A servo motor's resolver needs its own housing, open at the rear for setting and changing it, 20,000 times a year. With the front joint on the shaft's axis as datum, the motor ahead is 55 mm square with its corners recessed for its M5 mounting screws, and offers a recess 46.6 mm across and 2 mm deep, a 1 mm O-ring and three M3 threads evenly from 90° and a 2 mm dowel at 270° on a 19.5 mm radius, and a 13 mm spacer on the shaft and a 4.4 mm sensor sleeve at radius 19 mm and 110° come through; the resolver's stator, 36.8 mm across with a 3 mm rim and a 33.5 mm body, has its front face 11 mm behind and is held at the rim by three clamps 2 mm thick; a signal connector, 26.5 mm square with M2.5 screws at 21.5 mm pitch, sits 33.5 mm above the axis, 15 mm behind and at x = -11.5 mm; and a cover closes it 32 mm behind with M3 screws at ±24 and ±14.3 mm, on a 1 mm gasket that four stops, 2.6 mm across at ±24.2 and ±9.5 mm, hold at 0.8 mm. Loads are only handling and plugging, but splash water must stay out.

What counts here is the resolver's place, since nothing heavy hangs on the part. A die casting in A380 gives the room, posts and pad in one shot, with a slide for the lead opening; the front spigot and the resolver's seat are then turned.

Three posts carry the resolver in a 36.82 mm seat and leave the space between them for plugs and leads. Each post's outer land lies level with the resolver's rim, and the metal between is 0.3 mm lower, so a clamp bears on land and rim and nowhere else.

The spigot's end seats in the recess, and the outer faces stay 0.15 mm apart so that they cannot hold it off. A rebate 0.8 mm high squeezes the O-ring by 20 %. The room is 49 mm wide at the cover, which leaves about 1.7 mm of sealing face inside the screw holes. Beside each screw the gasket's 3 mm hole for a stop reaches the room's edge, so there only the 1.4 mm outside that hole seals. The M3 screws pass through a 3.5 mm floor from inside.

CAD program (FreeCAD, mm):

```python
"""Feedback housing. The origin is the front joint on the shaft's axis; z points forward to the motor, y up, and angles run from x toward y."""

import math
import FreeCAD as App
import Part
from FreeCAD import Vector

FRAME = 55
HALF = FRAME / 2
ARM, RECESS_R, EDGE_R = 18, 4.2, 1.5  # half a flat side; the corner recesses clear the heads of the M5 mounting screws
HOUSING_L = 32
PAD_H, PAD_R = 33.5, 2.5  # connector pads, above the axis
LONG_DRAFT = 0.7
CORE_DRAFT = 2
STOCK = 0.5
BOLT_U, BOLT_V = 14.3, 24  # cover screws: along a flat side, and out from the axis
M3_CLEAR = 3.4
DOWEL_D = 2
DOWEL_L = 8
DOWEL_IN = 4
DOWEL_SLIP = (DOWEL_D + 0.2, DOWEL_L - DOWEL_IN + 0.5)
LEAD_IN, SINK, ROOT_R = 0.3, 0.2, 1  # chamfers on seats and on holes; radius in cast corners
TAP_DRILL = {2.5: 2.05, 3: 2.5}
SEAL_GAP = 0.8
COVER_TAP = (3, 6.5, 8)
PAD_TAP = (2.5, 5, 6.4)
CLAMP_TAP = (2.5, 6, 7.3)
TAIL_HOLE_D = 19
WEB_R = 19.5
JOINT_D, JOINT_L, JOINT_SEAL_D, SEAM = 46.6, 2, 44, 0.15  # the feedback housing's spigot
HOUSING_SCREW_ANGLES = (90, 210, 330)
HOUSING_DOWEL_ANGLE = 270
SENSOR_HOLE_ANGLE = 110
CORNER_CORES = [(-23.3, 14), (23.3, -14)]
CORNER_CORE_D = 4
SENSOR_HOLE_D, SENSOR_HOLE_R = 5, 19
LEAD_HOLE_W, LEAD_HOLE_R, LEAD_HOLE_Y = 19, 5, 15  # the cored way under each connector, down to this height
PAD_SHORT = 2  # the pad ends ahead of the cover
FEEDBACK_ROOM_D, HOUSING_FLOOR = 49, 1.5
RESOLVER_D = 36.8
RESOLVER_Z = -11
RESOLVER_RIM = 3
POST_ANGLES, POST_W, POST_INNER_D, POST_FACE_D, CLAMP_R = (30, 150, 270), 7, 34, 47.7, 20.6
POST_LAND_D, POST_RELIEF = 44.6, 0.3  # each servo clamp bears on the post's outer land and on the resolver's rim
HOUSING_POCKET = [(2.6, 26.4, 1.5), (15.6, 23, 1.5), (15.6, 31.6, 1.5), (2.6, 31.6, 1.5)]  # cores out the pad from the front
HOUSING_POCKET_L, HOUSING_CORE_L = 22, 8
SIGNAL_Z = -15
CONNECTOR_OFFSET = 11.5
BASE_PITCH = 21.5
POST_Z = RESOLVER_Z - RESOLVER_RIM
POST_TOP = POST_Z + POST_RELIEF
FLIP = App.Rotation(Vector(1, 0, 0), 180)


def polar(radius, angle):
    return radius * math.cos(math.radians(angle)), radius * math.sin(math.radians(angle))


def turned(points, angle):
    """Points (x, y, ...) turned about the axis."""
    c, s = polar(1, angle)
    return [(x * c - y * s, x * s + y * c, *rest) for x, y, *rest in points]


def around(points, count):
    """Points repeated evenly round the axis."""
    return [p for k in range(count) for p in turned(points, 360 * k / count)]


COVER_HOLES = [(sx * BOLT_V, sy * BOLT_U) for sx in (-1, 1) for sy in (-1, 1)]
HOUSING_SCREWS = [polar(WEB_R, a) for a in HOUSING_SCREW_ANGLES]
HOUSING_DOWEL = polar(WEB_R, HOUSING_DOWEL_ANGLE)
SENSOR_HOLE = polar(SENSOR_HOLE_R, SENSOR_HOLE_ANGLE)
CLAMP_SCREWS = [polar(CLAMP_R, a) for a in POST_ANGLES]
BASE_HOLES = around([(BASE_PITCH / 2, BASE_PITCH / 2)], 4)


def frame_corners(half=HALF, pad_side=0, recess=(ARM, RECESS_R)):
    """The square with recessed corners. With pad_side, the top rises to a pad that fills the recess on that side."""
    arm, radius = recess
    corners = around([(half, arm, EDGE_R), (arm, arm, radius), (arm, half, EDGE_R)], 4)
    if pad_side:
        top = PAD_H + 1.4 * STOCK
        corners = [(half, top, PAD_R), (-ARM, top, PAD_R)] + corners[4:]
    return corners if pad_side >= 0 else [(-x, y, r) for x, y, r in reversed(corners)]


def outline(corners, z, inset=0):
    """A wire at z with rounded corners, drawn in by inset. The corners (x, y, radius) run counterclockwise."""
    arcs = []
    for k, (x, y, r) in enumerate(corners):
        corner = Vector(x, y, z)
        before, after = corners[k - 1], corners[(k + 1) % len(corners)]
        back = (Vector(before[0], before[1], z) - corner).normalize()
        ahead = (Vector(after[0], after[1], z) - corner).normalize()
        middle = (back + ahead).normalize()
        half_angle = back.getAngle(ahead) / 2
        to_centre = middle * (1 / math.sin(half_angle))
        centre = corner + to_centre * r
        # an outer corner's radius shrinks with the inset, an inner corner's grows
        radius = r - inset if back.cross(ahead).z < 0 else r + inset
        start = back * (1 / math.tan(half_angle)) - to_centre
        end = ahead * (1 / math.tan(half_angle)) - to_centre
        arcs.append((centre + start * radius, centre - middle * radius, centre + end * radius))
    edges = []
    for k, arc in enumerate(arcs):
        edges.append(Part.LineSegment(arcs[k - 1][2], arc[0]).toShape())
        edges.append(Part.Arc(*arc).toShape())
    return Part.Wire(edges)


def backward(corners, z, depth, draft, start=0):
    """A drafted block from an outline at z toward the rear, between the depths start and depth."""
    slope = math.tan(math.radians(draft))
    return Part.makeLoft([outline(corners, z - h, h * slope) for h in (start, depth)], True, True)


def revolved(points):
    """Half a section revolved about z, from points (diameter, z)."""
    profile = [Vector(d / 2, 0, z) for d, z in points]
    face = Part.Face(Part.makePolygon(profile + profile[:1]))
    return face.revolve(Vector(0, 0, 0), Vector(0, 0, 1), 360)


def drafted(d, depth, angle=CORE_DRAFT):
    """A diameter after that depth of draft; a negative depth widens it."""
    return d - 2 * depth * math.tan(math.radians(angle))


def pad_plane(side, z):
    """A connector's seat on its casting: z up, x toward the shaft end."""
    rotation = App.Rotation(Vector(0, 0, 1), Vector(1, 0, 0), Vector(0, 1, 0), "ZXY")
    return App.Placement(Vector(side * CONNECTOR_OFFSET, PAD_H, z), rotation)


def blind_hole(d, depth):
    """A drilled hole down from z = 0, with its 140 degree point and a countersunk mouth."""
    point = d / 2 * math.tan(math.radians(20))
    return revolved([(0, 0.1), (d + 2 * SINK + 0.2, 0.1), (d, -SINK), (d, -depth), (0, -depth - point)])


def tapped_hole(d, thread, drilled):
    drill = TAP_DRILL[d]
    point = drill / 2 * math.tan(math.radians(20))
    return revolved([(0, 0.1), (d + 2 * SINK + 0.2, 0.1), (d, -SINK), (d, -thread),
                     (drill, -thread), (drill, -drilled), (0, -drilled - point)])


def lead_hole(side, z):
    """The cored way from a connector's pad down into the room."""
    corners = around([(LEAD_HOLE_W / 2, LEAD_HOLE_W / 2, LEAD_HOLE_R)], 4)
    hole = backward(corners, 2 * STOCK, PAD_H + 2 * STOCK - LEAD_HOLE_Y, CORE_DRAFT)
    return hole.transformed(pad_plane(side, z).toMatrix())


def pad_holes(side, z):
    """Four tapped holes for a connector's flange."""
    places = [pad_plane(side, z) * App.Placement(Vector(*p, 0), App.Rotation()) for p in BASE_HOLES]
    return [tapped_hole(*PAD_TAP).transformed(place.toMatrix()) for place in places]


def feedback_room():
    end = -HOUSING_L - STOCK
    length = -HOUSING_FLOOR - end
    floor = drafted(FEEDBACK_ROOM_D, length, 1.5)
    room = Part.makeCone(FEEDBACK_ROOM_D / 2, floor / 2, length, Vector(0, 0, end))
    return room.makeFillet(ROOT_R, [e for e in room.Edges if e.CenterOfMass.z > -HOUSING_FLOOR - 0.1])


def feedback_housing_casting():
    top, face, end = JOINT_L + STOCK, STOCK - SEAM, -HOUSING_L - STOCK
    pad_l = face + HOUSING_L - PAD_SHORT
    casting = backward(frame_corners(pad_side=-1), face, pad_l, LONG_DRAFT)
    rear = backward(frame_corners(), face, face - end, LONG_DRAFT, start=pad_l)  # behind the pad
    joint = JOINT_D + 2 * STOCK
    spigot = Part.makeCone(drafted(joint, -2.5) / 2, joint / 2, top)
    casting = casting.fuse(rear).fuse(spigot)

    room = feedback_room()
    pocket = backward(HOUSING_POCKET, face, HOUSING_POCKET_L, CORE_DRAFT)
    core = Part.makeCone(drafted(CORNER_CORE_D, HOUSING_CORE_L) / 2, CORNER_CORE_D / 2, HOUSING_CORE_L,
                         Vector(*CORNER_CORES[0], face - HOUSING_CORE_L))
    for void in (room, lead_hole(-1, SIGNAL_Z), pocket, core):
        casting = casting.cut(void)

    # three posts carry the resolver
    for angle in POST_ANGLES:
        inner, w = POST_INNER_D / 2 - 0.4, POST_W / 2 + 0.4
        corners = turned([(inner, w, 1.5), (inner, -w, 1.5), (HALF, -w, 1.5), (HALF, w, 1.5)], angle)
        post = backward(corners, -HOUSING_FLOOR, STOCK - POST_Z - HOUSING_FLOOR, CORE_DRAFT)
        casting = casting.fuse(post.common(room))
    return casting.removeSplitter()


def housing_spigot():
    """The turned spigot of the feedback housing, with the rebate for its O-ring."""
    d, rebate = JOINT_D - 0.04, JOINT_SEAL_D
    return [(rebate, JOINT_L), (rebate, JOINT_L - SEAL_GAP), (d - 2 * LEAD_IN, JOINT_L - SEAL_GAP), (d, JOINT_L - SEAL_GAP - LEAD_IN), (d, -SEAM)]


def resolver_seat():
    d = RESOLVER_D + 0.02
    return [(POST_LAND_D, POST_Z), (POST_LAND_D, POST_TOP), (d + 2 * LEAD_IN, POST_TOP), (d, POST_TOP + LEAD_IN), (d, RESOLVER_Z)]


housing = feedback_housing_casting()
housing = housing.cut(revolved([(0, JOINT_L), *housing_spigot(), (2 * FRAME, -SEAM), (2 * FRAME, JOINT_L + 1), (0, JOINT_L + 1)]))
housing = housing.cut(revolved([(0, POST_Z - 1), (POST_FACE_D, POST_Z - 1), (POST_FACE_D, POST_Z), *resolver_seat(), (0, RESOLVER_Z)]))
# the rear end and the pad's seat are faced off
housing = housing.common(Part.makeBox(2 * FRAME, FRAME + PAD_H, HOUSING_L + 2 * JOINT_L, Vector(-FRAME, -FRAME, -HOUSING_L)))

holes = pad_holes(-1, SIGNAL_Z)
depth = JOINT_L + HOUSING_FLOOR + 0.5
for d, places in ((TAIL_HOLE_D, [(0, 0)]), (M3_CLEAR, HOUSING_SCREWS), (SENSOR_HOLE_D, [SENSOR_HOLE])):
    for p in places:
        holes.append(Part.makeCylinder(d / 2, depth, Vector(*p, JOINT_L - depth)))
holes.append(blind_hole(*DOWEL_SLIP).translated(Vector(*HOUSING_DOWEL, JOINT_L)))
for p in CLAMP_SCREWS:
    holes.append(tapped_hole(*CLAMP_TAP).transformed(App.Placement(Vector(*p, POST_TOP), FLIP).toMatrix()))
for p in COVER_HOLES:
    holes.append(tapped_hole(*COVER_TAP).transformed(App.Placement(Vector(*p, -HOUSING_L), FLIP).toMatrix()))
for hole in holes:
    housing = housing.cut(hole)

result = housing
Part.show(result)
```
